- When the user lets go of a valve lever, this spring must turn it back and hold it shut: about 0.2 N·m when shut, and no more than 0.35 N·m when open.
- Datum: the valve block's top face and the axis of the 10 mm stem that rises from it.
- Anchor: a hole in the top face, 2 mm wide and 3.5 mm deep, 8.6 mm from the stem's axis.
- Lever: its hub starts 18.5 mm above the block. Beyond the hub, a round neck of 8.4 mm runs level, 24 mm above the block; it is free from 8 to 14 mm off the stem's axis.
- Seen from above, the shut lever points 84.5° clockwise from the anchor hole. It opens by 45° anticlockwise.
- It is exposed to weather and dust on building sites.
- 3,000 a year, fitted by hand with the lever.

A torsion spring round the stem uses the free height between block and lever. I bend it from 1.6 mm stainless 301 wire, since it stands in the open.

The coils have a mean diameter of 14 mm. That leaves 1.2 mm a side round the stem, which matters because opening the lever winds them tighter. There are 8.4 turns at 1.7 mm pitch, 8.4 × 1.7 + 1.6 = 15.9 mm high, in the 18.5 mm under the hub.

The rate is 190,000 × 1.6⁴ / (64 × 14 × 8.4) = 165 N·mm per radian, or 2.9 per degree. Wound up by 70° on fitting, the spring gives 0.20 N·m. With the lever open, at 115°, it gives 0.33 N·m.

One leg stands 2.5 mm deep in the block. The other end passes under the lever's neck, up its side and back over it, 11.5 mm from the stem's axis. It needs no hole in the lever and cannot slip off downward.

CAD program (build123d, mm):

```python
"""Lever spring. Torsion spring that shuts the valve: one leg stands in the block, the other hooks round the lever, which lies along +x.
z runs up the stem's axis and counts from 25 below the block's top face.
Drawn as fitted, with the lever shut. Free, the spring has 8.2 turns of 14.3 mean diameter, and its hook stands 70 degrees further clockwise, seen from above."""

from build123d import *

BLOCK_H = 50
LEVER_Z = 49
LEVER_ANGLE = -121
COIL_D = 14
COIL_WIRE = 1.6
COIL_PITCH = 1.7
COIL_TURNS = 8
COIL_EXTRA = 150
COIL_Z = 28.2
COIL_LEG = 5
HOOK_X, HOOK_R, HOOK_BEND, HOOK_TIP, FOOT_BEND, FOOT_L = 11.5, 5, 3.2, -2, 2.4, 2.5
COIL_FOOT = tuple(Vector(COIL_D / 2, -COIL_LEG).rotate(Axis.Z, LEVER_ANGLE - 90 - COIL_EXTRA))[:2]


def lever_wire():
    """Centre lines of the lever spring's leg, coils and hook."""
    hook_z = LEVER_Z + HOOK_R + 0.3
    coil = Edge.make_helix(COIL_PITCH, COIL_PITCH * (COIL_TURNS + COIL_EXTRA / 360), COIL_D / 2, (0, 0, COIL_Z)).rotate(Axis.Z, -90 - COIL_EXTRA)
    knee, elbow = Vector(*COIL_FOOT, COIL_Z).rotate(Axis.Z, -LEVER_ANGLE), coil @ 1 + (HOOK_X, 0, 0)
    foot = FilletPolyline((knee.X, knee.Y, BLOCK_H / 2 - FOOT_L), knee, coil @ 0, radius=FOOT_BEND)
    hook = FilletPolyline(coil @ 1, elbow, (elbow.X, HOOK_R, elbow.Z), (elbow.X, HOOK_R, hook_z), (elbow.X, HOOK_TIP, hook_z), radius=HOOK_BEND)
    return foot, coil, hook


foot, coil, hook = lever_wire()
path = Wire([*foot.edges(), *(coil.trim(k / 32, (k + 1) / 32) for k in range(32)), *hook.edges()])
with BuildPart() as spring:
    with BuildSketch(Plane(path @ 0, z_dir=path % 0)):
        Circle(COIL_WIRE / 2)
    sweep(path=path)

result = spring.part
```
